Under the lowest tray of a restaurant robot, a removable cover must keep spilled drinks out of a service hatch. Take the middle of the base shell's top as datum, x rearward: the hatch's curb is 402 × 250 mm and 7 mm high, four pillars with M4 threads end 17 mm up at (±105, ±105), and a 76 mm lidar stands at x −150, where a front cover takes over; its beam begins 26 mm up and must stay free. The shell floats 5 mm fore and aft beneath the cover, whose plan stays within a radius of 241 mm. It is fitted from the rear, between tray supports 384 mm apart, whose shelves lie 44 mm up; 200 a year, indoors.

Spills, a low beam and a moving shell set the shape: a closed, shallow lid that is fixed to the pillars and does not touch the shell. It is vacuum-formed in black ABS with a 3 mm wall, since 200 a year do not repay an injection mould.

The top lies 20 mm up, 6 mm under the beam, and has no vents. The hem ends 1 mm above the shell and lies well outside the curb, so the shell can move and water that creeps under still meets the curb.

For fitting, the lid is raised 19 mm. Its hem then clears the pillars by 3 mm, and its top passes about 5 mm under the supports' shelves.

The front edge is cut straight at the lidar's middle, with half of a 79 mm hole, so the lid draws away to the rear. This leaves a gap of 1.5 mm round the lidar and one of 0.6 mm at the joint with the front cover, as both edges are cut back 0.3 mm. Both gaps lie over the hatch, inside the curb, and would let drinks in. Closed-cell foam tape closes them: 2 mm thick round the lidar's body, from 15 to 21 mm up, and 1 mm thick along the lid's straight edge, up to the lidar's tape. So that the lid squeezes the tape and does not scrape it off, it is lowered 7 mm behind its place, where the ends of its half hole clear the tape too, then pushed forward and screwed down. The walls have 8 degrees of draft.

CAD program (FreeCAD, mm):

```python
"""Deck. The origin lies on the floor, 215 below the middle of the shell's top; x points to the rear."""

import math

import FreeCAD as App
import Part
from FreeCAD import Vector

SIDES = (-1, 1)  # left, right
CLEAR = {3: 3.4, 4: 4.5, 5: 5.5, 6: 6.6, 8: 8.4, 10: 10.5}  # clearance holes
WALL = 3  # all formed ABS covers
SEAM = 0.3  # foam tape, 1 thick, on this edge closes the joint with the front cover
SHELL_TOP = 215
BROW_X = 64
FLOAT_GAP = 1
DECK_TOP, DECK_R, DECK_NOSE, DECK_HALF, DECK_TAPER = 235, 229, 213, 172, 8
DECK_CORNER = 55
DECK_DRAFT = 8
DECK_EDGE = 7
DECK_SCREWS, NOSE_SCREWS = [(x, s * 105) for x in (-105, 105) for s in SIDES], [(-168, s * 75) for s in SIDES]
LIDAR_X = -150
LIDAR_D = 76


def tan(angle):
    return math.tan(math.radians(angle))


def cos(angle):
    return math.cos(math.radians(angle))


def sin(angle):
    return math.sin(math.radians(angle))


def acos(ratio):
    return math.degrees(math.acos(ratio))


def holes(points, d):
    """Round holes, as cylinders down from the deck's top."""
    return [Part.makeCylinder(d / 2, 2 * WALL, Vector(x, y, DECK_TOP - 2 * WALL)) for x, y in points]


def deck_outline(inset_at_foot, draft, z):
    """The deck's rounded outline at height z, drawn in by draft from the outline at the foot."""
    corner = DECK_CORNER - inset_at_foot
    reach = DECK_R - DECK_CORNER  # from the origin to the centre of each corner
    nose_reach = BROW_X + DECK_NOSE - DECK_CORNER  # the same from the centre of the nose arc

    # directions in which the arcs meet, on the +y half
    side = 90 - DECK_TAPER
    spread = acos(((DECK_HALF - inset_at_foot) * cos(DECK_TAPER) - corner) / reach)
    rear, front = side - spread, side + spread
    x = (reach**2 + BROW_X**2 - nose_reach**2) / (2 * BROW_X)
    brow = acos(x / reach)
    nose = acos((x - BROW_X) / nose_reach)

    def arc(cx, cy, radius, start, end):
        return Part.makeCircle(radius - draft, Vector(cx, cy, z), Vector(0, 0, 1), start, end)

    def corner_arc(at, start, end):
        return arc(reach * cos(at), reach * sin(at), corner, start, end)

    def line(before, after):
        return Part.makeLine(before.Vertexes[-1].Point, after.Vertexes[0].Point)

    rear_right = corner_arc(rear, rear, side)
    front_right = corner_arc(front, side, front)
    front_left = corner_arc(-front, 360 - front, 360 - side)
    rear_left = corner_arc(-rear, 360 - side, 360 - rear)
    return Part.Wire([
        arc(0, 0, DECK_R - inset_at_foot, -rear, rear),
        rear_right,
        line(rear_right, front_right),
        front_right,
        arc(0, 0, DECK_R - inset_at_foot, front, brow),
        corner_arc(brow, brow, nose),
        arc(BROW_X, 0, BROW_X + DECK_NOSE - inset_at_foot, nose, 360 - nose),
        corner_arc(-brow, 360 - nose, 360 - brow),
        arc(0, 0, DECK_R - inset_at_foot, 360 - brow, 360 - front),
        front_left,
        line(front_left, rear_left),
        rear_left,
    ])


def deck_body(inset, below):
    """The dark deck between the shell and the lidar gap."""
    inset_at_foot = inset / cos(DECK_DRAFT) - below * tan(DECK_DRAFT)
    foot, top = SHELL_TOP - below, DECK_TOP - inset
    body = Part.makeLoft([
        deck_outline(inset_at_foot, 0, foot),
        deck_outline(inset_at_foot, (top - foot) * tan(DECK_DRAFT), top),
    ], True, True)
    return body.makeFillet(DECK_EDGE - inset, [e for e in body.Edges if e.CenterOfMass.z > top - 0.01])


def deck_opening():
    return holes([(LIDAR_X, 0)], LIDAR_D + 3)  # foam tape, 2 thick, round the lidar closes the gap


deck = deck_body(0, -FLOAT_GAP).cut(deck_body(WALL, 1))
for hole in deck_opening() + holes(DECK_SCREWS + NOSE_SCREWS, CLEAR[4]):
    deck = deck.cut(hole)
deck = deck.cut(Part.makeBox(200, 600, 100, Vector(LIDAR_X + SEAM - 200, -300, 180)))

result = deck.removeSplitter()
Part.show(result)
```
